- At two joints of a wafer robot's arm, the cables leave an upright tube and bend round a former. A link's lid turns just above. This part keeps the cables down on the former and away from the lid.
- Datum: the centre of the former's arc, on its top face. The arc has a radius of 15.6 mm.
- The cable is 8.8 mm thick and lies against the arc on the -y side, its top level with the former's.
- The tube's axis is at x -21, y 7 mm.
- The former has two M2 threads, 10 mm from the datum, at -90° and -20° from +x.
- A cable tie passes through a 3.5 mm hole at x 11, y 7 mm and must stay within reach.
- The lid is 2.5 mm above the former at one joint and 3.5 mm at the other.
- The cable presses up only lightly. Its jacket must not be cut.
- Two per robot, 400 a year.

There are 2.5 mm between former and lid, and the cap has to share them with a running clearance. Stainless sheet of 1.5 mm leaves 1 mm and is stiff enough to hold a cable down. It is laser cut, then tumbled so that no edge can cut the jacket.

- The outline is part of a disc of 46 mm. It reaches 7.4 mm beyond the former, past the middle of the 8.8 mm cable, so the cable can't climb out.
- A straight edge at y = 3.5 mm cuts the rest of the disc away. It stops 1.75 mm short of the tie's hole, so the tie can be fitted and cut with the cap on. Its corners are rounded to 3 mm.
- Two countersunk M2 screws lie flush. An M3 head is deeper than the sheet and would stand up toward the lid.

The part in OpenSCAD (millimetres):

```openscad
// Winder cap. Keeps the cables on the former, and off the lid that turns above them
// The origin is on the tube's axis, level with the former's top face; the brief's datum lies at FORMER_AT

$fn = 180;

SHEET = 1.5;
FORMER_AT = [21, -7];
FORMER_R = 20;  // of the cable's middle, as it bends round the former's arc of 15.6

SCREW_D = 2;  // countersunk M2
SCREW_CLEARANCE = 2.4;
SCREW_HEAD_R = 1.12 * SCREW_D;
SCREW_PCD = 20;
SCREW_ANGLES = [-90, -20];

CORNER = 3;
eps = 0.01;

module outline() {
    offset(r = CORNER) offset(delta = -CORNER)
        difference() {
            translate(FORMER_AT) circle(r = FORMER_R + 3);
            translate([-FORMER_R, FORMER_AT[1] / 2])
                square([4 * FORMER_R, FORMER_R - FORMER_AT[1] / 2]);
        }
}

// Clearance hole with its countersink, down from the entry at the origin
module clear() {
    r = SCREW_CLEARANCE / 2;
    sink = SCREW_HEAD_R - r;
    translate([0, 0, -SHEET - eps])
        cylinder(r = r, h = SHEET + 2 * eps);
    translate([0, 0, -sink])
        cylinder(r1 = r, r2 = SCREW_HEAD_R + eps, h = sink + eps);
}

difference() {
    linear_extrude(SHEET) outline();
    for (a = SCREW_ANGLES)
        translate([FORMER_AT[0] + SCREW_PCD / 2 * cos(a),
                   FORMER_AT[1] + SCREW_PCD / 2 * sin(a),
                   SHEET])
            clear();
}
```
